In each small solenoid valve of a pneumatic valve terminal, two of these parts clamp a plastic end cap and a plastic pilot housing against the ends of a 42 mm aluminium body. Measured from the cap's front face, each one seats in a 3.9 mm counterbore 1.5 mm deep, runs through 2.2 mm holes and reaches an M2 thread in the housing, tapped from 47.5 to 55.3 mm; nothing may stand out of the front face. Air at 8 bar pushes the cap off over about 87 mm², which is 0.8 x 87 = 70 N, and the lower of the two takes about 45 N of it; they are tightened to 0.12 N·m, work from -5 to 50 °C, and 240,000 are needed a year.

The clamped length is 46 mm and the far thread is in plastic, so this is a long M2 screw with a deep grip. Stock M2 screws are shorter, so it is cold headed from 23MnB4, thread rolled, hardened to class 8.8 and zinc plated.

Tightening gives 0.12 / (0.2 x 0.002) = 300 N, well above the 45 N from the air. In the steel that is 300 / 2.07 = 145 MPa at the thread. The plastic is the weak side, so the 53 mm length puts 7 mm of thread into it: 300 / (π x 2 x 7) = 7 MPa. The tip still stops 0.8 mm short of the last tapped thread, so the screw clamps before it bottoms.

Only the last 8 mm is threaded, which starts 1 mm before the housing. The head is 3.5 mm wide and 1.4 mm high. It lies 0.1 mm below the cap's face and presses on the cap with 300 / 5.8 = 52 MPa. The cross recess is 0.9 mm deep.

The model, in build123d:

```python
"""Tie screw. z = 0 is the head's underside, 1.5 mm behind the cap's front face; the tip points to -z."""

from build123d import *

M2 = (2, 0.4, 1.6)
TIE_SCREW = (53, 3.5, 1.4)
RECESS_DEPTH = 0.9
CUT = Mode.SUBTRACT


def turned(*outline):
    """An outline of (diameter, z) revolved about z."""
    with BuildPart() as piece:
        with BuildSketch(Plane.XZ):
            Polygon(*[(d / 2, z) for d, z in outline], align=None)
        revolve(axis=Axis.Z)
    return piece.part


def screw_outline(length, head, height):
    """Diameter and z of a long M2 screw with a pan head, from its tip."""
    return [(0, -length), (M2[0], -length), (M2[0], 0), (head, 0), (head, height - 0.8), (head - 0.4, height - 0.3), (head - 1.2, height), (0, height)]


def cross_recess(arm=1, web=0.3):
    quarter = [(arm, -web), (arm, web), (web, web)]
    return [(c * x - s * y, s * x + c * y) for c, s in ((1, 0), (0, 1), (-1, 0), (0, -1)) for x, y in quarter]


def long_screw(length, head, height):
    with BuildPart() as screw:
        add(turned(*screw_outline(length, head, height)))
        with BuildSketch(Plane.XY.offset(height)):
            Polygon(*cross_recess(), align=None)
        extrude(amount=-RECESS_DEPTH, mode=CUT)
    return screw.part


result = long_screw(*TIE_SCREW)
```
